Thin formed plastic covers have no bosses. This part gives them a screw point: it is bonded inside the cover, and a screw holds it to a metal plate.

- Datum: the line where the plate's face meets the cover's inner wall.
- The wall is 3 mm ABS and leans 3° from upright, toward the plate's middle. At 8 places, in the round head, it also curves at a radius of about 150; there the datum lies 0.25 in from the wall.
- Screw: M5, square to the plate, 10 in from the datum, with 9.5 to 10 mm of thread standing past the plate. Some places take a threaded pin from the far end instead.
- The adhesive fills gaps and wants about 0.1 mm.
- Load: 120 N in any direction.
- Room: 24 along the wall, 22 up it and 20 inward.
- Covers come off for service many times.

Each robot has 22, so 6,600 a year.

At 6,600 a year the block should cost two saw cuts and one tapped hole. I cut it from 20 × 20 aluminium bar, 16 long. One end is sawn at 3°, so the bonded face follows the leaning wall and the bond keeps an even thickness from bottom to top. In the head the flat face meets a hollow wall: the bond is about 0.35 mm thick at the middle, which the adhesive fills, but only 0.02 at the sides, short of the 0.1 that it wants. The jig must hold these 8 blocks 0.1 further in, with the datum 0.35 from the wall: the bond is then about 0.45 at the middle and 0.12 at the sides.

That face is 20 × 20. With 120 N on it the adhesive sees 120 / 400 = 0.3 MPa on average. The screw holds the block at the plate, 10 below the middle of the face, so a pull straight off the wall also bends the bond: 120 × 10 = 1,200 N mm over 20³ / 6 = 1,333 mm³ adds 0.9 MPa at the edge, 1.2 MPa in all. Other directions stay under 2 MPa, and methacrylate typically holds ABS at 5 MPa or more.

The M5 thread runs right through, 10 from the wall, so a screw can enter from the plate and a pin from the other end. About 10 mm of engagement in 6061 is twice the screw's diameter and survives repeated removal, which a thread cut in ABS would not. Behind the hole 3.5 mm of metal remains. The square underside lies flat on the plate and sets the cover's height.

The model, in build123d:

```python
"""Fixing block. Bonded inside a cover; its face leans with the wall, a bond line away."""

import math
from build123d import *

DRAFT = 3
BLOCK_W, BLOCK_L, BLOCK_HOLE = 20, 16, 10  # fixing blocks: screwed to a jig, and bonded to the cover on it with gap-filling methacrylate


def tan(degrees):
    return math.tan(math.radians(degrees))


with BuildPart() as block:
    with BuildSketch(Plane.YZ):
        Polygon((-BLOCK_L, 0), (-0.1, 0), (-0.1 - BLOCK_W * tan(DRAFT), BLOCK_W), (-BLOCK_L, BLOCK_W), align=None)
    extrude(amount=BLOCK_W / 2, both=True)
    with Locations((0, -BLOCK_HOLE)):
        Hole(5 / 2)

result = block.part
```
